A floor-cleaning robot carries a 200 g battery pack, 66 x 74 x 19 mm, in a bay that opens downward. The pack lies on the ribs of a screwed cover, and ribs in the bay centre it sideways. Design what keeps it from rattling against the bay's flat roof, which is 2 mm above the pack, give or take 0.5 mm.

The four cells lie along the 66 mm side. The pack's top is flat only over the middle 56 mm of its 74 mm width, but for three grooves 1.5 mm deep between the cells, and rounds off beyond that. The piece must stay in the bay when a repairer changes the pack, and it may push the pack onto the cover with no more than 20 N. It is dry there and gets warm during charging. We need 60,000 a year.

The gap varies by a quarter either way, so the piece has to be springy rather than a hard rib. I use self-adhesive foam 3 mm thick. In the nominal 2 mm gap it is squeezed by a third, and at the widest, 2.5 mm, it still presses with 0.5 mm of squeeze.

It is 40 mm along the cells and 50 mm across them, which keeps it between the rounded edges. That area is at most 2,000 mm², so the 20 N limit asks for a foam that gives less than 10 kPa at its tightest, when it is pressed to half. The pack's own 2 N spread over it is only 1 kPa.

The adhesive side goes on the bay's roof, so the pad stays behind when the pack comes out. A flat piece like this is cut from sheet on a steel-rule die. The corners have a 3 mm radius, so that there is no sharp tip to start peeling.

CAD program (build123d, mm):

```python
"""Battery pad."""

import math
from build123d import *

DRAFT = 0.5


def rect(x0, x1, y0, y1, r=0, grow=0):
    with BuildSketch() as s:
        with Locations(((x0 + x1) / 2, (y0 + y1) / 2)):
            Rectangle(abs(x1 - x0) + 2 * grow, abs(y1 - y0) + 2 * grow)
        if r:
            fillet(s.vertices(), max(r + grow, 0.3))
    return s.sketch


def pad(size, at=(0, 0), r=0, grow=0):
    return rect(at[0] - size[0] / 2, at[0] + size[0] / 2, at[1] - size[1] / 2, at[1] + size[1] / 2, r, grow)


def prism(sketch, z0, z1, lean=DRAFT):
    """The sketch at z0, drawn to z1; its sides lean in on the way."""
    way, solids = Vector(0, 0, math.copysign(1, z1 - z0)), []
    for face in sketch.faces():
        solid = Solid.extrude(Pos(0, 0, z0) * face, (0, 0, z1 - z0))
        sides = [f for f in solid.faces() if abs(f.normal_at().Z) < 0.5]
        solids.append(solid.draft(sides, Plane((0, 0, z0), z_dir=way), lean) if lean else solid)
    return Part(Compound(solids).wrapped)


def rise(sketch, z0, z1, lean=DRAFT):
    add(prism(sketch, z0, z1, lean))


with BuildPart() as foam:
    rise(pad((40, 50), r=3), 0, 3, 0)

result = foam.part
```
